- Job: the core of a plastic valve handle. It joins the handle to the stem and to the lock.
- Datum: stem axis, z = 0 at the hub's underside, y along the arm.
- Stem: 11.95 mm square, corners rounded to 13.9 diameter, ending at z = 16, tapped for an M5 screw from above.
- Handle: a floor from z = 19 to 22 that the screw must not crush, washer on top. Side walls 17.2 apart at z = 0, leaning in 3 degrees, y = 19 to 49. A rib at y = 45 comes down to z = 27.5 and needs support.
- Lock lever: 7 thick, on a 5 mm pin at y 38.5, z 12. Its nose, at y = 18 to 22, has its top at z = 4.5 and swings down to release; with the handle off the valve it must not rise far.
- A second pin, 3 mm, at y 25, z 23.5, helps hold handle and core together.
- End stop: an arc on the fixed plate under the hub, 12 to 17 mm from the stem's axis, rising to z = 3. The core's sides, 17 mm apart, meet its ends 90.5 degrees to either side of the middle position; the rest of the core must clear it.
- Loads: 20 N m at the stem; 1.44 kN sideways from the nose.
- Wet, ungreased. 5,000 a year.

Socket, fork and bridge in one compact piece call for a casting. The nose pushes sideways with 1.44 kN on narrow guide faces, so I use 17-4PH, investment cast and aged, and machine the socket, the guide and the holes.

A 22 mm boss holds a 12 mm square socket, 16 mm deep, with R2.5 corners that a cutter can reach and that clear the stem's rounded ones. The screw draws its floor onto the stem's end. Above, a 9 mm sleeve rises to z = 22, level with the handle's floor, so the preload runs through steel.

The fork is 17 mm wide and leans in as the handle's walls do. Its sides meet the end stop short of the slot, where it is solid; the boss turns inside the stop with 1 mm to spare. Its slot is milled to 7.2 mm where it guides the nose, leaving cheeks of 4.9 mm; higher up it stays as cast, at 7.6. A bridge 4 mm thick ties the cheeks at their far end and carries the handle's rib. A ledge at z = 5.2 catches the nose when no plate does.

CAD program (OpenSCAD, mm):

```openscad
// Hub insert.

$fn = 96;

SQUARE = 12;
SOCKET_L = 16;
CAST_FILLET = 0.6;
HUB_H = 32;
TAPER = 3;
WALL = 3;
PIVOT = [38.5, 12];
PIVOT_D = 5;
ANCHOR = [25, 23.5];  // with the pivot, it keeps the insert in the handle when that is off the valve
ANCHOR_D = 3;
INSERT_D = 22;
INSERT_H = 19;
SOCKET_ROUND = 2.5;
SCREW_HOLE = 5.5;
SLEEVE_D = 9;  // takes the screw's preload through the floor of the handle's well
FORK_W = 17;
FORK_L = 48;
FORK_H = 27.5;
FORK_ROOT = 15;
BRIDGE_L = 7;
BRIDGE_T = 4;
FORK_GAP = 7.2;  // milled where it guides the trigger's nose
FORK_ROOM = 7.6;  // as cast above
REST_Y = 21;  // ledge that catches the nose 2 degrees past the locked position when the handle is off
REST_Z = 5.2;
FORK = [[0, 0], [20, 0], [FORK_L, 10.5], [FORK_L, FORK_H], [21, FORK_H], [13, INSERT_H], [0, INSERT_H]];
FORK_ROUND = 1.5;
WASHER_Z = INSERT_H + WALL;
eps = 0.01;

function unit(v) = v / norm(v);

// Arc of radius r that rounds the corner b between a and c.
function corner(a, b, c, r, steps = 16) =
    let (
        u = unit(a - b),
        v = unit(c - b),
        half = acos(u * v) / 2,
        inward = unit(u + v),
        centre = b + inward * r / sin(half),
        middle = atan2(-inward[1], -inward[0]),
        sweep = (90 - half) * sign(cross(b - a, c - b))
    )
    [for (i = [0 : steps])
        let (t = middle + sweep * (2 * i / steps - 1))
        centre + r * [cos(t), sin(t)]];

module rounded_rectangle(size, r) {
    offset(r = r) square([size[0] - 2 * r, size[1] - 2 * r], center = true);
}

// Extrudes a profile drawn in y and z to both sides of the middle plane.
module across(width) {
    rotate([90, 0, 90]) linear_extrude(width, center = true) children();
}

module pin_holes() {
    across(FORK_W + 2) {
        translate(PIVOT) circle(d = PIVOT_D);
        translate(ANCHOR) circle(d = ANCHOR_D);
    }
}

// Room for the trigger between the fork's cheeks, under the ledge and the bridge.
module fork_slot() {
    under = FORK_H - BRIDGE_T;
    back = FORK_L - BRIDGE_L;
    front = INSERT_D / 2 + 1;

    translate([0, FORK_ROOT + FORK_L / 2, -eps])
        linear_extrude(REST_Z + eps)
            rounded_rectangle([FORK_GAP, FORK_L], SOCKET_ROUND);
    // joins the two rooms behind the ledge
    translate([-FORK_GAP / 2, REST_Y, REST_Z - eps])
        cube([FORK_GAP, FORK_L - REST_Y + eps, 2 * eps]);
    across(FORK_ROOM)
        polygon([
            [REST_Y, REST_Z], [FORK_L + eps, REST_Z], [FORK_L + eps, under], [back, under],
            [back, FORK_H + eps], [front, FORK_H + eps], [front, INSERT_H], [REST_Y, REST_Z + BRIDGE_T]
        ]);
}

module fork() {
    top = FORK_W / 2 - HUB_H * tan(TAPER);

    intersection() {
        across(FORK_W + 2)
            polygon([
                for (i = [0 : len(FORK) - 1])
                    each (i >= 3 && i <= 5
                        ? corner(FORK[i - 1], FORK[i], FORK[i + 1], FORK_ROUND)
                        : [FORK[i]])
            ]);
        // the cheeks lean in as the handle's walls do
        translate([0, FORK_L + 1, 0])
            rotate([90, 0, 0])
                linear_extrude(FORK_L + 1)
                    polygon([[-FORK_W / 2, 0], [FORK_W / 2, 0], [top, HUB_H], [-top, HUB_H]]);
    }
}

module sleeve() {
    r = SLEEVE_D / 2;
    foot = r + CAST_FILLET;

    rotate_extrude()
        polygon(concat(
            [[0, INSERT_H - 1], [foot, INSERT_H - 1]],
            [for (i = [0 : 16])
                let (t = 270 - 90 * i / 16)
                [foot + CAST_FILLET * cos(t), INSERT_H + CAST_FILLET + CAST_FILLET * sin(t)]],
            [[r, WASHER_Z], [0, WASHER_Z]]
        ));
}

module insert_casting() {
    difference() {
        union() {
            fork();
            cylinder(d = INSERT_D, h = INSERT_H);
            sleeve();
        }
        fork_slot();
    }
}

difference() {
    insert_casting();
    translate([0, 0, -eps])
        linear_extrude(SOCKET_L + eps)
            rounded_rectangle([SQUARE, SQUARE], SOCKET_ROUND);
    translate([0, 0, -1]) cylinder(d = SCREW_HOLE, h = WASHER_Z + 2);
    pin_holes();
}
```
